- Holds one rear castor of a low transport robot above the hole in its floor plate.
- Datum: the swivel axis at floor level; x points to the robot's middle, z up, mm.
- The castor's top plate, 90 x 90, bolts up against z 100 with four M8 screws on a 70 x 70 pattern. Static charge runs to the floor through these screws and the castor, so their threads must be bare metal.
- An upright wall faces the castor at x 73.7; it ends 10 outboard of the axis.
- The floor plate's top is at z 33, with a round opening of radius 72 about the axis. Towards the robot's end, a rim begins at x -98, curving in to -91 at 45 outboard of the axis.
- Load: 1.9 kN upward, acting up to 20 off the axis as the castor swivels.
- Dry indoor floors; 400 a year.

The castor needs a shelf over an open hole, with a wall on one side and only a narrow strip of floor on the other. One plate bent once does it: the shelf is welded to the wall over the 55 where they meet, and its leg is welded to the strip, because the load pulls it upward.

The leg lies between x -84 and -76, which is 4 beyond the opening and, at its outboard corner, 7 short of the rim. The shelf is 90 wide, as the castor's plate. An inside bend radius of 10 ends well before that plate.

With the load 20 towards the leg, the shelf sees 1,158 N × 60 = 69 Nm. Over a section of 90 x 7.94 that is about 73 MPa, a third of what S235 yields at.

The same thickness gives each M8 screw six turns of thread, so no nuts are needed above. The piece is cut by laser, tapped, welded in and powder-coated with the frame, with its four threads plugged so that they stay bare.

The model, in CadQuery:

```python
"""Castor bridge. Its origin is the castor's swivel axis, on the floor."""

import cadquery as cq

T_PLATE = 6.35
T_BASE = 7.94
GROUND = 25
BASE_TOP = GROUND + T_BASE
WALL_X = 200
BAY_X = WALL_X + T_PLATE
CASTOR_X = 280
CASTOR_H = 100
CASTOR_PLATE = 90
CASTOR_PITCH = 70
BRIDGE_X, BRIDGE_BEND = 364, 10

leg, top = CASTOR_X - BRIDGE_X, CASTOR_H + T_BASE
end = CASTOR_X - BAY_X
outer = BRIDGE_BEND + T_BASE

bridge = (
    cq.Workplane("XZ")
    .moveTo(end, top)
    .lineTo(leg + outer, top)
    .tangentArcPoint((leg, top - outer), relative=False)
    .lineTo(leg, BASE_TOP)
    .lineTo(leg + T_BASE, BASE_TOP)
    .lineTo(leg + T_BASE, top - outer)
    .tangentArcPoint((leg + outer, top - T_BASE), relative=False)
    .lineTo(end, top - T_BASE)
    .close()
    .extrude(CASTOR_PLATE / 2, both=True)
    .faces(">Z")
    .workplane(origin=(0, 0, top))
    .rarray(CASTOR_PITCH, CASTOR_PITCH, 2, 2)
    .hole(8, T_BASE)
)

result = bridge
```
